This plate closes the right end of a scrubbing head and carries the drive of its two rollers. From the rear roller's axis, forward and up in mm, four gear shafts lie at (0, 0), (20, 34.6), (60, 34.6) and (80, 0). Each runs in a 28 × 8 mm ball bearing here and in a second bearing in a cover on the plate's outer face. The first and last shafts pass through to the wet rollers, each with a 12 × 22 × 5 lip seal. The motor, with a 25 mm centring boss and four M4 threads on a 38 mm circle, sits behind the plate at (-9.3, 76.4), and its belt must be tensioned. The hood over the rollers offers M5 threads at (-21, 37), (40, 38) and (145, 26). A water pipe of 8 mm passes at (112, 38). The cover is held to the plate by M4 screws at (40, -18) and (40, 60), with 4 mm dowels at (28, -19) and (76, 61), and the belt guard by M4 screws at (40, -5) and (92, 31). In the inner face, at (134, -3), a 15 × 3 mm magnet holds the litter tray by a bolt head, 10 mm across flats, that reaches 2.7 mm into the plate. The floor lies 35 mm below the datum, or 30 when the head sinks. The motor gives 0.4 N m. Yearly need: 2,000.

Gear centres matter most, so the plate is milled from aluminium and all bearing seats are bored in one set-up. It is 14 mm thick: 8 for the bearings, let in from the outer face, and 6 behind them. At the two roller shafts that rest is bored through at 22 mm for the 5 mm seals. At the other two it stays closed, 5 mm thick under a shallow relief, so no water gets in there.

The seats are 28.01 mm with chamfered mouths, because each shaft slides in complete with gear and bearings. Two dowel holes locate the cover.

The motor's boss has a 26.5 mm hole and its screws 5.5 mm holes, so the motor can shift 0.75 mm each way to set the belt. The M5 heads sink into the outer face. The lower edge lies 26 mm under the datum, which leaves 4 mm to the floor when the head has sunk. The plate is anodised against the wet.

CAD program (CadQuery, mm):

```python
"""Drive plate. Built on its inner face, with z outward: x runs forward, and y up from the floor. The rear roller's axis is at (269, 35)"""

import math
import cadquery as cq

ROLLER_D = 70
ROLLER_Y = (269, 349)
ROLLER_Z, DECK_Y = ROLLER_D / 2, sum(ROLLER_Y) / 2
DECK_RIGHT = 184
CASE_X = DECK_RIGHT + 14
MODULE = 2
TEETH = 20
GEAR_PITCH = MODULE * TEETH
IDLER_Z = ROLLER_Z + GEAR_PITCH * math.sin(math.radians(60))
GEARS = ((ROLLER_Y[0], ROLLER_Z), (DECK_Y - GEAR_PITCH / 2, IDLER_Z), (DECK_Y + GEAR_PITCH / 2, IDLER_Z), (ROLLER_Y[1], ROLLER_Z))
BELT_CENTRES = 51
BELT_LEAN = 35
MOTOR_AT = (GEARS[1][0] - BELT_CENTRES * math.sin(math.radians(BELT_LEAN)), IDLER_Z + BELT_CENTRES * math.cos(math.radians(BELT_LEAN)))
MOTOR_BOLTS = [(19 * math.cos(math.radians(a)), 19 * math.sin(math.radians(a))) for a in range(BELT_LEAN + 45, 360, 90)]
PORTS = ((248, 72), (DECK_Y, 73), (414, 61))
COVER_SCREWS, GUARD_SCREWS, COVER_DOWELS = ((DECK_Y, 17), (DECK_Y, 95)), ((DECK_Y, 30), (361, 66)), ((297, 16), (345, 96))
DOWEL_GRIP, LEAD_IN, TRAY_MAGNET, MAGNET_POCKET = 0.02, 0.5, (403, 32), (15.1, 5.85)
DRIP_AT = (381, 73)

DRIVE_OUTLINE = [(229, 9), (423, 9), (423, 68), (352, 104), (288, 138), (229, 138)]
MOTOR_SCREWS = [(MOTOR_AT[0] + u, MOTOR_AT[1] + v) for u, v in MOTOR_BOLTS]
MOTOR_HOLE = 26.5  # the motor shifts 0.75 each way to set the belt
BEARING_SEAT = 28.01

thick = CASE_X - DECK_RIGHT

# the shallow bend in the sloping edge, with a radius of 20
before, bend, after = DRIVE_OUTLINE[2:5]
way_in = math.atan2(bend[1] - before[1], bend[0] - before[0])
way_out = math.atan2(after[1] - bend[1], after[0] - bend[0])
back = 20 * math.tan(abs(way_out - way_in) / 2)
bend_start = (bend[0] - back * math.cos(way_in), bend[1] - back * math.sin(way_in))
bend_end = (bend[0] + back * math.cos(way_out), bend[1] + back * math.sin(way_out))

plate = (
    cq.Workplane("XY")
    .moveTo(*DRIVE_OUTLINE[0])
    .lineTo(*DRIVE_OUTLINE[1])
    .lineTo(*DRIVE_OUTLINE[2])
    .lineTo(*bend_start)
    .tangentArcPoint(bend_end, relative=False)
    .lineTo(*DRIVE_OUTLINE[4])
    .lineTo(*DRIVE_OUTLINE[5])
    .close()
    .extrude(thick)
    .edges("|Z and >Y")
    .fillet(10)
    .edges("|Z and (<Y or >X)")
    .fillet(6)
)

# seats of the lip seals, below the rollers' bearings
plate = (
    plate.faces(">Z")
    .workplane(origin=(0, 0, 0))
    .pushPoints(GEARS[::3])
    .cboreHole(22, BEARING_SEAT, 8)
    .edges("%CIRCLE")
    .filter(lambda e: abs(e.radius() - 11) < 1e-3 and abs(e.Center().z - (thick - 8)) < 1e-3)
    .chamfer(LEAD_IN)
)

# seats of 6001 bearings, 28 H7: each shaft slides in with its gear and bearings
plate = (
    plate.faces(">Z")
    .workplane(origin=(0, 0, 0))
    .pushPoints(GEARS[1:3])
    .cboreHole(22, BEARING_SEAT, 8, depth=9)
    .edges("%CIRCLE")
    .filter(lambda e: abs(e.radius() - BEARING_SEAT / 2) < 1e-3 and abs(e.Center().z - thick) < 1e-3)
    .chamfer(LEAD_IN)
)

plate = plate.faces(">Z").workplane(origin=(0, 0, 0)).pushPoints(PORTS).cboreHole(5.5, 9.5, 6)
plate = plate.cut(cq.Workplane("XY").center(*TRAY_MAGNET).circle(MAGNET_POCKET[0] / 2).extrude(MAGNET_POCKET[1]))
for points, d in ((MOTOR_SCREWS, 5.5), ([MOTOR_AT], MOTOR_HOLE), (COVER_SCREWS + GUARD_SCREWS, 4), (COVER_DOWELS, 4 - DOWEL_GRIP), ([DRIP_AT], 8)):
    plate = plate.faces(">Z").workplane(origin=(0, 0, 0)).pushPoints(points).hole(d)

result = plate
```
